Spacers are wanted for the four M4 rods of an underwater vehicle's frame. Each keeps a frame plate, whose aft face is 93 mm from the bow's front face, apart from a thruster mount that begins at 200 mm. The rods run 45.5 mm from the hull's axis beside a tube of 80 mm diameter, in pairs 13.5 mm apart, and foam blocks, bored to suit, are threaded on the spacers. A thruster can push its mount forward with 14 N, in the worst case onto one spacer and half of its end face. They stay in pool and sea water; with four to a vehicle, 400 are needed a year.

A spacer on a rod is a length of tube, so it is sawn from stock. Acetal doesn't corrode against the stainless rod and needs no coating. The length is 200 - 93 = 107 mm, and all four must match, or the frame is pulled askew.

The bore of 4.5 mm slides freely over the 4 mm rod. The outside is 6.5 mm: there would be room for 11 mm before it touched the hull, but every extra millimetre takes foam away.

The 1 mm wall gives an end face of 17.3 mm². With 14 N on half of it, the pressure is 14 / 8.6 = 1.6 MPa, which acetal bears easily.

The part in CadQuery (millimetres):

```python
"""Middle sleeve."""

import cadquery as cq

PLATE_T, HOOP_T = 3, 4
FRONT_HOOP_Y = 64
SLEEVE_D, SLEEVE_WALL = 6.5, 1
DRIVE_Y = 210
THROAT_Z = -10
BLOCK_W = 22
LIFT_BRACKET_Y = FRONT_HOOP_Y + HOOP_T
HANGER_Y = LIFT_BRACKET_Y + BLOCK_W
DRIVE_BRACKET_Y = DRIVE_Y + THROAT_Z
MIDDLE_SLEEVE = DRIVE_BRACKET_Y - HANGER_Y - PLATE_T
outer = SLEEVE_D
bore = SLEEVE_D - 2 * SLEEVE_WALL
length = MIDDLE_SLEEVE

result = (
    cq.Workplane("XY")
    .circle(outer / 2)
    .circle(bore / 2)
    .extrude(length)
)
```
